Each end of a driverless cart needs an outer wall that joins the two sides and carries the bumper and sensors. Two per cart, 90 a year. Heights are from the floor, widths from the midline.

- It runs round the end from a seam 410 mm back. The body is 1,400 mm wide and 20 to 382 mm high. The deck's corners are cut 55 mm lengthwise by 85 across.
- Each cut corner carries an 80 mm wide plate with a lamp and a stop button, 280 and 335 mm high; their 22 mm necks have nuts behind.
- Two 25 mm bumper rods pass at 235 mm, 40 high. Their bearings' flanges lie inside, with M6 screws 28 mm either side, and can be pushed outward with 5 kN.
- Three 22 mm panel devices, which need 22.5 mm holes, sit at 0 and 150 mm either side, 320 high. A scanner sits at 140.
- Guards under the corners need openings up to 36 mm high, from 560 mm out, that reach 317 mm back from the end.
- M5 screws also hold a camera bracket (18 mm either side, 249 high), a floor brush (125 mm either side, 27 high) and a cable saddle inside each flank (310 mm back from the end, 186 high). Two bumper cables pass at 80 mm either side, 40 high.

Sheet that follows the deck's outline gives the corner devices a flat seat, so I fold the whole wall from one piece of 6 mm S235. Four bends with an 8 mm inside radius make the two cut corners. Each slanting face has about 89 mm of flat between its bends, enough for the 80 mm plate. There is no weld at the corners, where knocks come.

The bumper's 5 kN presses the bearing flange against the inside of the sheet, so its M6 screws only hold it in place. Those threads are cut into the 6 mm wall. The rods pass through 27 mm holes, 1 mm clear all round.

At the corners I cut 34 mm holes instead of 22.5. The device nuts pass through them, so a corner plate comes off with its lamp and button still fitted. The lower corners are cut away to 36 mm for the guards. Holes are drilled and tapped after folding.

CAD program (CadQuery, mm):

```python
"""End skin. Folded round an end, with cut corners; drawn at the rear. x counts from the middle of the cart, so the end face is at x = 1500."""

import cadquery as cq

LENGTH, WIDTH = 3000, 1400
SILL_Z, DECK_Z, DECK_T = 20, 390, 8
CORNER_X, CORNER_Y = 55, 85  # the cut corners
SEAM_X = 1090
CORNER_R = 8
SKIN = 6
END_X, SIDE_Y, TOP_Z = LENGTH / 2, WIDTH / 2, DECK_Z - DECK_T
SKIN_PATH = [
    (SEAM_X, -SIDE_Y), (END_X - CORNER_X, -SIDE_Y), (END_X, CORNER_Y - SIDE_Y), (END_X, SIDE_Y - CORNER_Y), (END_X - CORNER_X, SIDE_Y),
    (SEAM_X, SIDE_Y),
]
SKID_X = 1183
SKID_Y = 560
SKID_Z = 36
CABLE_HOLE = 20
BAR_Z = 40
EDGE_CABLE_Y = 80
EDGE_CABLE_HOLE = 10
STRUT_Y = 235
STRUT_HOLE = 27
BEARING_BOLTS = (-28, 28)
BUMPER_BOLTS = [(STRUT_Y + y, BAR_Z) for y in BEARING_BOLTS]
MOUNT_SCREW_Z = (195, 368)
LAMP_Z, STOP_Z, PANEL_HOLE = 280, 335, 22.5  # 22 mm panel devices for walls of 1 to 6, IEC 60947-5-1
NUT_HOLE = 34  # their nuts pass the skin, so that a mount comes off with both
END_DEVICE_Y, END_DEVICE_Z = 150, 320
SADDLE_X, SADDLE_Z, SADDLE_PITCH = 1190, 186, 32
SCANNER_Z, SCANNER_SCREWS = 140, [(y, z) for y in (-38, 38) for z in (-25, 25)]
CAMERA_Z = 215
CAMERA_PITCH = 36
CAMERA_SCREW_Z = CAMERA_Z + 34
SWEEPER_Z = 27
SWEEPER_SCREWS = (-125, 125)
CLEARANCE = {3: 3.4, 4: 4.5, 5: 5.5, 6: 6.6, 8: 9, 10: 11, 12: 13.5}
SIDES = (-1, 1)


def facet(side):
    """The middle of a cut corner of the rear end: x level, y up, z outward."""
    return cq.Workplane(cq.Plane(
        origin=(END_X - CORNER_X / 2, side * (SIDE_Y - CORNER_Y / 2), 0),
        xDir=(-side * CORNER_X, CORNER_Y, 0),
        normal=(CORNER_Y, side * CORNER_X, 0),
    ))


BUMPER_SCREWS = [(side * y, z) for side in SIDES for y, z in BUMPER_BOLTS]

# The folded sheet
skin = (
    cq.Workplane("XY", origin=(0, 0, SILL_Z))
    .polyline(SKIN_PATH).close()
    .extrude(TOP_Z - SILL_Z)
    .edges("|Z and (not <X)").fillet(CORNER_R + SKIN)
    .faces("<X or <Z or >Z").shell(-SKIN)
)

# Room for the skids
skids = (
    cq.Workplane("XY")
    .pushPoints([((SKID_X + END_X) / 2, side * (SKID_Y + SIDE_Y) / 2) for side in SIDES])
    .rect(END_X - SKID_X, SIDE_Y - SKID_Y)
    .extrude(SKID_Z)
)
skin = skin.cut(skids)

# In the end face, for the bumper, the panel devices, the cables, the camera bracket, the scanner and the sweeper
skin = (
    skin.copyWorkplane(cq.Workplane("YZ", origin=(END_X, 0, 0)))
    .pushPoints([(side * CAMERA_PITCH / 2, CAMERA_SCREW_Z) for side in SIDES]).hole(5, SKIN)
    .pushPoints(BUMPER_SCREWS).hole(6, SKIN)
    .pushPoints([(side * STRUT_Y, BAR_Z) for side in SIDES]).hole(STRUT_HOLE, SKIN)
    .pushPoints([(k * END_DEVICE_Y, END_DEVICE_Z) for k in (-1, 0, 1)]).hole(PANEL_HOLE, SKIN)
    .pushPoints([(side * EDGE_CABLE_Y, BAR_Z) for side in SIDES]).hole(EDGE_CABLE_HOLE, SKIN)
    .pushPoints([(0, SCANNER_Z)]).hole(CABLE_HOLE, SKIN)
    .pushPoints([(y, SCANNER_Z + z) for y, z in SCANNER_SCREWS]).hole(CLEARANCE[5], SKIN)
    .pushPoints([(y, SWEEPER_Z) for y in SWEEPER_SCREWS]).hole(CLEARANCE[5], SKIN)
)

# In the cut corners, for the lamp mounts, the lamps and the stop buttons
for side in SIDES:
    skin = (
        skin.copyWorkplane(facet(side))
        .pushPoints([(0, z) for z in MOUNT_SCREW_Z]).hole(5, SKIN)
        .pushPoints([(0, z) for z in (LAMP_Z, STOP_Z)]).hole(NUT_HOLE, SKIN)
    )

# Through both sides, for the screws of the cable saddles
skin = (
    skin.copyWorkplane(cq.Workplane("XZ", origin=(SADDLE_X, -SIDE_Y, SADDLE_Z)))
    .rarray(SADDLE_PITCH, 1, 2, 1)
    .hole(CLEARANCE[5])
)

result = skin
```
